A patient lift holds the chest between two pads, which close as a hinged carrier swings under the person's weight. We need the part that keeps the carrier where it has swung to.

Datum is the carrier's hinge; u points up the chest, n toward the person. The carrier swings 6 degrees each way. In mid-swing it offers two M6 threads at u -190 and -158, both at n 23. On the fixed frame, an 8 mm hardened plunger pin points up the chest at n -30, its axis 2.5 mm outside the carrier face that has the threads. Its tip, chamfered on the side that meets a closing part, reaches u -193 and withdraws 8 mm. The pin's lug spans u -211 to -203, with its lower edge at n -44; use it to stop the opening.

Closing must be free, in steps of 1.5 degrees or less. The hold must resist 260 N m. 500 a year.

Saw-like teeth do both jobs: their 45° ramps push the plunger back as the carrier closes, and their flat sides catch it when the pads try to open. I set them 1.2° apart. Eleven teeth cover the whole swing, each turned about the hinge so that it meets the pin in the same way.

The pin works 196 mm from the hinge, so 260 N m becomes 1.33 kN on one tooth. The teeth are 3 mm deep and about 4 mm thick at the root. In 5 mm plate the shear is 1,330 / 20 = 67 MPa. Strength is therefore easy, but the pin rubs here on every transfer, so I choose 450 HB wear steel. It is laser cut, tumbled to take off the burrs and blackened.

Below the teeth, a toe 8 mm thick hooks under the lug and stops the opening at 6°. Two 6.6 mm holes let the rack be screwed on and replaced when worn.

The part in FreeCAD (millimetres):

```python
"""Rack. Sketched as (u, n) in mid-swing, with the carrier's hinge at (262, 25), not at the origin. Its teeth run past the plunger pin (PAWL) as the carrier closes, and hold it closed; its toe stops the opening."""

import math
import FreeCAD as App
import Part
from FreeCAD import Vector

PLATE = 5
CLEAR = {3: 3.4, 4: 4.5, 5: 5.5, 6: 6.6, 8: 9}  # ISO 273 medium
SMALL_BOSS_D = 20
DECK_N = 11
HEAD_PLATE_T = 4
SPRING_N = DECK_N + HEAD_PLATE_T
CARRIER_HINGE = (262, SPRING_N + SMALL_BOSS_D / 2)
HUG, TOOTH_STEP, TOOTH_DEPTH, TOOTH_RAMP = 6, 1.2, 3, 3.6  # the carrier swings HUG degrees each way: the pads splay by 12 and close by 13
RACK_SCREWS = [(72, 48), (104, 48)]
PAWL_U = 59
PAWL_N = -5
PAWL_D = 8
PAWL_REACH = 10
PAWL_LUG_LOW = -19


def sind(angle):
    return math.sin(math.radians(angle))


def cosd(angle):
    return math.cos(math.radians(angle))


def turned(x, y, angle):
    return x * cosd(angle) - y * sind(angle), x * sind(angle) + y * cosd(angle)


def belt(points):
    """The outline that runs round the corners (x, y, radius) of an anticlockwise polygon; a corner without a radius is sharp."""
    spots = [Vector(p[0], p[1], 0) for p in points]
    arcs, ends = [], []
    for point, before, here, after in zip(points, spots[-1:] + spots, spots, spots[1:] + spots[:1]):
        if len(point) > 2:
            r = point[2]
            a, b = (before - here).normalize(), (after - here).normalize()
            centre = here + (a + b) * (r / a.cross(b).Length)
            reach = (centre - here).dot(a)
            start, end = here + a * reach, here + b * reach
            middle = centre + (here - centre).normalize() * r
            arcs.append(Part.Arc(start, middle, end).toShape())
            ends.append((start, end))
        else:
            arcs.append(None)
            ends.append((here, here))
    edges = []
    for arc, (_, start), (end, _) in zip(arcs, ends, ends[1:] + ends[:1]):
        if arc:
            edges.append(arc)
        edges.append(Part.LineSegment(start, end).toShape())
    return Part.Face(Part.Wire(edges))


def plate(thickness, outline, holes=()):
    """A flat plate: the outline, less round holes (x, y, d)."""
    part = belt(outline).extrude(Vector(0, 0, thickness))
    for x, y, d in holes:
        part = part.cut(Part.makeCylinder(d / 2, thickness + 2, Vector(x, y, -1)))
    return part


def swung(u, n, angle):
    """A point of the carrier, turned about its hinge; a positive angle closes the carrier."""
    du, dn = turned(u - CARRIER_HINGE[0], n - CARRIER_HINGE[1], angle)
    return CARRIER_HINGE[0] + du, CARRIER_HINGE[1] + dn


u, n, steps = PAWL_U + PAWL_REACH, PAWL_N - PAWL_D / 2, round(HUG / TOOTH_STEP)
tooth = [(u - TOOTH_RAMP, n + TOOTH_RAMP), (u, n), (u - TOOTH_DEPTH, n)]
teeth = [swung(*point, k * TOOTH_STEP) for k in range(-steps, steps + 1) for point in tooth]
toe = [(*swung(a, PAWL_LUG_LOW - down, HUG), r) for a, down, r in ((u - 1, 0, 1), (PAWL_U - 6, 0, 1), (PAWL_U - 6, 8, 3), (u + 17, 8, 6))]
(low, level), (high, _) = RACK_SCREWS
head = [(u + 13, 20, 30), (high + 9, level - 9, 4), (high + 9, level + 9, 4), (low - 9, level + 9, 4)]

result = plate(PLATE, [*teeth, *toe, *head], [(*at, CLEAR[6]) for at in RACK_SCREWS])
Part.show(result)
```
